- Threaded end of an ice machine's paddle drive; the paddle is clamped on it and removed for service.
- Datum: the shoulder of a zinc die-cast adapter in which the part is anchored. Below the shoulder there is 11.0 mm of metal on the axis before the shaft's bore begins. The adapter is 10.6 mm across at the shoulder and about 13 mm across 6 to 9 mm down.
- Above the shoulder: M6 × 1 thread for washers 6.4 mm high in all when flat, the paddle's plate and a lock nut 6 mm high.
- Torque 0.5 N m running and 1.8 N m in a jam, in both directions, plus tightening of the nut. It may neither turn nor pull out.
- Melt water, beside food.
- Yearly number: 50,000.

Beside food and in melt water this is stainless 304, passivated. Cold heading and thread rolling suit the number and waste no bar.

The anchor is a hexagon head, 7.5 mm across flats and 3 mm thick, buried from 6 to 9 mm below the shoulder. Its flats stop it turning either way and its upper face stops it pulling out. About 2 mm of zinc stays outside its corners, and nearly 2 mm between the head and the shaft's bore.

Between head and thread, 1 mm is left at 5.35 mm diameter. The 6 mm diameter starts 5 mm below the shoulder, so the thread is full-sized where the washers begin.

It stands 16 mm proud, with a 0.6 mm chamfer to start the nut. Washers and nut take 12.4 mm, leaving 3.6 mm. Two threads beyond the nut therefore allow a paddle plate of about 1.5 mm; a thicker one would need a longer stud.

CAD program (FreeCAD, mm):

```python
"""Stud."""

import math

import FreeCAD as App
import Part
from FreeCAD import Vector

THREAD_D, PITCH, STUD_L, STUD_IN, HEAD_AF, HEAD_H = 6, 1, 16, 6, 7.5, 3  # M6

thread = Part.makeCylinder(
    THREAD_D / 2, STUD_L + STUD_IN - PITCH, Vector(0, 0, -STUD_IN + PITCH)
)
top_edges = [e for e in thread.Edges if e.CenterOfMass.z > STUD_L - 0.001]
thread = thread.makeChamfer(0.6 * PITCH, top_edges)

neck = Part.makeCylinder(
    (THREAD_D - 0.65 * PITCH) / 2, PITCH, Vector(0, 0, -STUD_IN)
)

head_r = HEAD_AF / math.cos(math.pi / 6) / 2
corners = [
    Vector(
        head_r * math.cos(i * math.pi / 3),
        head_r * math.sin(i * math.pi / 3),
        -STUD_IN,
    )
    for i in range(6)
]
head = Part.Face(Part.makePolygon(corners + corners[:1])).extrude(
    Vector(0, 0, -HEAD_H)
)

result = thread.fuse(neck).fuse(head).removeSplitter()
Part.show(result)
```
